The washing head of a plate washer slides off for cleaning, and its waste line must part and join again by itself. Design the fixed half of that joint, 300 a year.

It sits in a 12 mm hole through an aluminium block 19 mm thick. The block's front has a recess 16.5 mm across and 3 mm deep round the hole. The head's rear face comes to rest against the block's front. In the head is a 12 mm socket, 8 mm deep, with a 0.8 mm lead-in. Behind the block, an 8 mm bore, 14 mm outside silicone hose is pushed on and clamped.

Salty waste passes at 0.8 bar vacuum. Pushing the head on or pulling it off loads the part with about 35 N either way. The seal must be a catalogue ring, replaceable from the front.

The part is round throughout, slides in a socket and meets salt water, so it is turned from acetal rod, which needs no coating.

- The nose is 11.94 mm across and enters 7.5 mm, half a millimetre short of the socket's floor. The head then stops on the block, not on the nose.
- A 9.5 x 1.5 mm O-ring lies in a groove of 9.5 mm diameter. In the 12 mm socket it has 1.25 mm, a squeeze of 17%.
- A 16 mm collar sits in the block's recess and takes the push. A standard 12 mm shaft circlip behind the block takes the pull. No thread or glue is needed.
- The barb is 8 mm at its root and swells to 8.8 mm near the end, over 13 mm of length, with room for a clamp on the straight part.
- A 6 mm bore runs right through. It leaves 1.75 mm of wall under the O-ring and 1 mm at the barb's root.

The model, in build123d:

```python
"""Suction coupling."""

from build123d import *

SOCKET_D = 12
SOCKET_DEEP = 8
CROSS_T = 19
COLLAR_D = 16
COLLAR_T = 3
BARB_L = 13
SUCTION_HOSE = (8, 14)


def outline(corners):
    """A face from corners (x, y) or (x, y, radius), counter-clockwise."""
    with BuildSketch() as face:
        Polygon(*[corner[:2] for corner in corners], align=None)
        for x, y, *radius in corners:
            if radius and radius[0]:
                fillet(face.vertices().sort_by_distance((x, y, 0))[0], radius[0])
    return face.sketch


def turned(profile, mode=Mode.ADD):
    """Revolves corners (radius, z) about z."""
    revolve(Plane.XZ * outline(profile), Axis.Z, mode=mode)


def barb(hose, z, way=1):
    """Corners of a hose barb, from its root at z to its tip."""
    r = hose[0] / 2
    return [(radius, z + way * h) for radius, h in ((r, 0), (r, BARB_L - 5), (r + 0.4, BARB_L - 5), (r - 0.2, BARB_L))]


COUPLING_TAIL = CROSS_T + 3


def coupling_profile(hose):
    """From the nose, which enters the head, to the barb; z = 0 on the block's front face."""
    r, nose = SOCKET_D / 2 - 0.03, 0.5 - SOCKET_DEEP
    return [(r - 0.6, nose), (r, nose + 1), (r, nose + 2.5), (4.75, nose + 2.5), (4.75, nose + 4.5), (r, nose + 4.5), (r, 0.1), (COLLAR_D / 2, 0.1), (COLLAR_D / 2, COLLAR_T), (r, COLLAR_T),
            (r, CROSS_T), (5.75, CROSS_T), (5.75, CROSS_T + 1.1), (r, CROSS_T + 1.1), (r, COUPLING_TAIL), *barb(hose, COUPLING_TAIL)]


hose = SUCTION_HOSE

profile = coupling_profile(hose)
with BuildPart() as nipple:
    turned([(hose[0] / 2 - 1, profile[0][1]), *profile, (hose[0] / 2 - 1, profile[-1][1])])

result = nipple.part
```
